A plate closes the gear room in a robot's elbow, carries the front end of a gear shaft and centres the forearm. Positions are from the floor of its seat in the housing, forward positive.

- Seat: Ø226 H7, 15 deep, with a lead-in. Three M8 threads on Ø200.
- Forearm: a recess of Ø226.09, 7 deep, in front of the housing's face. Its own screws carry its load.
- Shaft Ø55: two bearings 55 × 80 × 13, side by side from −16 to +10, pressed on the shaft. Their outer rings must be free to float. A lip seal 55 × 72 × 8 belongs in front of them.
- Behind the plate, a gear starts at −26, and the spinning screw heads of other gears, 63 mm or more off the axis, reach −17.

The shaft turns at 1,830 rpm and pushes sideways with about 800 N. No grease may reach the forearm. 400 a year.

Everything here is round and shares one axis, so it is a grey iron casting, turned. That holds the seat, the bearing bore and the forearm's pilot true to each other, and 800 N asks nothing more of the material.

The disc is Ø225.96 × 21. Of that, 15 mm fill the housing's seat and 6 mm stand proud to centre the forearm. An O-ring groove 4 wide lies inside the seat and squeezes a 3 mm cord by a fifth.

A hub of Ø100 reaches back 18 mm, which keeps it clear of the gear and inside the spinning screw heads. Its Ø80.02 bore lets the outer rings float, and its shoulder stops them at the front. The seal sits ahead of that shoulder in an Ø72 bore, 11 deep. The three screw heads are sunk 9 mm, so the forearm can close over them. Their Ø9 holes lie inside the O-ring, though, and with a dry joint grease could creep through them to the forearm. So a closed ring of flange sealant goes on the housing's face round each of the three threads, just before the plate is fitted. Both faces are wiped free of oil first, and the sealant cures before the gear room is greased.

CAD program (build123d, mm):

```python
"""Bearing plate. z = 0 is its front face, 21 in front of the seat's floor, and z points backward."""

import math
from typing import NamedTuple
from build123d import *

class Holes(NamedTuple):
    """Like holes in a face that looks along way. kind: drill, ream, pin (reamed to its floor) or tap;
    head: a counterbore (across, deep); flat: a flat-bottomed drill, where the wall has no room for a point."""
    name: str
    way: str
    level: float
    spots: list
    d: float
    depth: float
    kind: str = "drill"
    head: tuple = ()
    flat: bool = False


class Seat(NamedTuple):
    """A bored seat from its mouth at level down to floor; opening is the hole that the floor already has."""
    name: str
    way: str
    level: float
    floor: float
    d: float
    opening: float = 0
    at: tuple = (0, 0)
    lead: float = 0.5
    island: bool = False  # something stands inside the opening
    ground: bool = False
    slope: float = 45  # of the lead-in, against the axis


class Turned(NamedTuple):
    """Steps (diameter, up to z) or tapers (diameter, diameter, up to z) from z = 0, outside and inside."""
    outside: list
    inside: list = ()


def polar(radius, angles, at=(0, 0)):
    return [(at[0] + radius * math.cos(math.radians(a)), at[1] + radius * math.sin(math.radians(a))) for a in angles]


def circle_of(count, d, start=0.0, at=(0, 0)):
    return polar(d / 2, [start + 360 * k / count for k in range(count)], at)


def grooved(d, play, middle):
    """The steps of a spigot up to the far side of its O-ring groove."""
    return [(d - play, middle - GROOVE_WIDTH / 2), (d - 2 * GROOVE_DEPTH, middle + GROOVE_WIDTH / 2)]


PITCH = {4: 0.7, 5: 0.8, 6: 1, 8: 1.25, 10: 1.5, 12: 1.75, 16: 2, 20: 2.5}
CLEAR = {4: 4.5, 5: 5.5, 6: 6.6, 8: 9, 10: 11, 12: 13.5, 16: 17.5, 20: 24}
EDGE = 0.5  # chamfer on turned edges; the casting's small fillets are left out
PILOT_PLAY = 0.04
HOUSING_FIT = 0.02
GROOVE_DEPTH = 2.4
GROOVE_WIDTH = 4
PLATE_D, PLATE_SEAT, PLATE_SPIGOT, PLATE_SCREWS = 226, 15, 6, circle_of(3, 200, 90)  # the bearing plate also centres the forearm
PLATE_SEAL, PLATE_RIM = 14, PLATE_SEAT + PLATE_SPIGOT
BEARING_PLATE = Turned([*grooved(PLATE_D, PILOT_PLAY, PLATE_SEAL), (PLATE_D - PILOT_PLAY, PLATE_RIM), (100, 39)], [(72, 11), (80 + HOUSING_FIT, 39)])
# These holes lie inside the O-ring: flange sealant round each thread, on the housing's face, keeps the grease out of them
PLATE_HOLES = Holes("plate screws", "-z", 0, [(u, -v) for u, v in PLATE_SCREWS], CLEAR[8], PLATE_RIM + 1, head=(14, 9))
ADD = Mode.ADD
CUT = Mode.SUBTRACT
DRILL_POINT = 0.3  # of the diameter, at 118 degrees


def point(axis, level, at=(0, 0)):
    place = list(at)
    place.insert("xyz".index(axis[-1]), level)
    return Vector(place)


def unit(way):
    return point(way, -1 if way[0] == "-" else 1)


def stand(way, level=0, at=(0, 0), turn=0):
    """The place of a round piece whose own z looks along way."""
    return Plane(point(way, level, at), x_dir=point(way, 0, (1, 0)), z_dir=unit(way)).location * Rot(Z=turn)


def revolved(profile, angle=360):
    """A profile of (radius, z) turned about z."""
    return Solid.revolve(Face(Wire.make_polygon([(r, 0, z) for r, z in profile])), angle, Axis.Z)


def spun(axis, profile, at=(0, 0), mode=ADD):
    """A profile of (radius, level) turned about the axis."""
    return add(stand(axis, 0, at) * revolved(profile), mode=mode)


def drilled(holes):
    """Diameter and depth of the drill that comes first."""
    if holes.kind == "tap":
        return round(holes.d - PITCH[holes.d] + 0.01, 1), holes.depth + (2 if holes.flat else 3) * PITCH[holes.d]
    d = holes.d - 0.3
    return {"ream": (d, holes.depth + 2), "pin": (d, holes.depth - DRILL_POINT * d), "drill": (holes.d, holes.depth)}[holes.kind]


def machine(*cuts):
    """Takes seats and holes out of the piece."""
    for cut in cuts:
        if isinstance(cut, Seat):
            r, depth = cut.d / 2, abs(cut.level - cut.floor)
            mouth = [(r + cut.lead, 0), (r, -cut.lead / math.tan(math.radians(cut.slope)))] if cut.lead else [(r, 0)]
            inner = (cut.opening / 2 - 1) * cut.island
            add(stand(cut.way, cut.level, cut.at) * revolved([(inner, 0), *mouth, (r, -depth), (inner, -depth)]), mode=CUT)
        elif isinstance(cut, Holes) and cut.kind == "pin":
            machine(*[Seat(cut.name, cut.way, cut.level, cut.level + cut.depth, cut.d, at=at, lead=0) for at in cut.spots])
        elif isinstance(cut, Holes):
            d, depth = drilled(cut)
            steps = [step for step in (cut.head, cut.kind != "drill" and (cut.d, cut.depth), d and (d, depth)) if step]
            profile = [(0, 0)]
            for across, deep in steps:
                profile += [(across / 2, profile[-1][1]), (across / 2, -deep)]
            tool = revolved([*profile, (0, profile[-1][1] - DRILL_POINT * d * (not cut.flat))])
            add([stand(cut.way, cut.level, at) * tool for at in cut.spots], mode=CUT)


def contour(steps, bore=False):
    """The (radius, z) line of a turned outside or bore, with its edges chamfered."""
    sign, line, z = -1 if bore else 1, [], 0
    for k, step in enumerate(steps):
        first, last, end = step[0] / 2, step[-2] / 2, step[-1]
        before = sign * (first - steps[k - 1][-2] / 2) if k else EDGE
        after = sign * (last - steps[k + 1][0] / 2) if k + 1 < len(steps) else EDGE
        a, b = (min(EDGE, max(rise, 0)) if first == last > 0 else 0 for rise in (before, after))
        line += [(first - sign * a, z), (first, z + a), (last, end - b), (last - sign * b, end)]
        z = end
    return [p for k, p in enumerate(line) if not k or math.dist(p, line[k - 1]) > 1e-6]


def turn(shape):
    outside = contour(shape.outside)
    inside = contour(shape.inside or [(0, outside[-1][1])], bore=True)
    return spun("z", outside + inside[::-1])


def turned_piece(shape, *cuts):
    with BuildPart() as piece:
        turn(shape)
        machine(*cuts)
    return piece.part


result = turned_piece(BEARING_PLATE, PLATE_HOLES)
```
